- Needed: 2,000 a year, as the soft stop at the far end of a linear module's travel.
- Datum: the inner face of the end block, on the screw's axis.
- Seat in the block: 7 mm deep, with a 31 mm lip and a 31.7 mm groove over its last 2 mm.
- The carriage's flat end face, with a 20 mm hole for the screw, must first touch 29 mm in front of the datum.
- Through the middle: a 16 mm turning screw. The block, with the stop already in it, is pushed over a 22 mm bearing.
- Load: 35 kg coasting in at 450 mm/s (3.5 J), plus the moving parts. Other parts meet after 10.3 mm of squeeze.
- Greasy, dusty air; seldom struck.

The stop must take up a few joules in about 10 mm and hold itself in its seat. A plain ring of polyurethane, 90 Shore A, does both, and it is simply cut from extruded tube.

The length follows from the seat and the point of contact: 7 + 29 = 36 mm. The outside is 32 mm, so the ring squeezes past the 31 mm lip and stays 0.3 mm tight in the groove.

The 24 mm bore passes the 22 mm bearing with 1 mm a side in front of the seat. Inside the 31 mm lip the ring is squeezed and its bore shrinks to about 22.7 mm, so only 0.3 mm a side is left there. A wall 0.3 mm too thick would close that gap, so the tube's wall is to be measured before rings are cut from it. In front of the seat the bore also leaves 4 mm round the screw for the rubber to bulge into. The wall is then 4 mm.

At the full 10.3 mm, the free length is squeezed by 36%. Whether that stops the carriage and its driven parts in time has to be tested.

CAD program (build123d, mm):

```python
"""End bumper. z = 0 is the end on the seat's floor, 7 mm behind the brief's datum; +z points to the carriage."""

from build123d import *

STROKE, OVERRUN, HOME = 400, 10, 94
LENGTH = 590
SLIDER_L = 94
FACE_X = SLIDER_L / 2
CLAMP_L = 10
BOSS_L = CLAMP_L
END_BUMPER_D = 32
END_SEAT = 7
BUMPER_WALL = 4
END_BUMPER_L = LENGTH - HOME - STROKE - OVERRUN - FACE_X - BOSS_L + END_SEAT
UP = (Align.CENTER, Align.CENTER, Align.MIN)
d = END_BUMPER_D
bore = END_BUMPER_D - 2 * BUMPER_WALL
length = END_BUMPER_L

with BuildPart() as ring:
    Cylinder(d / 2, length, align=UP)
    Hole(bore / 2)

result = ring.part
```
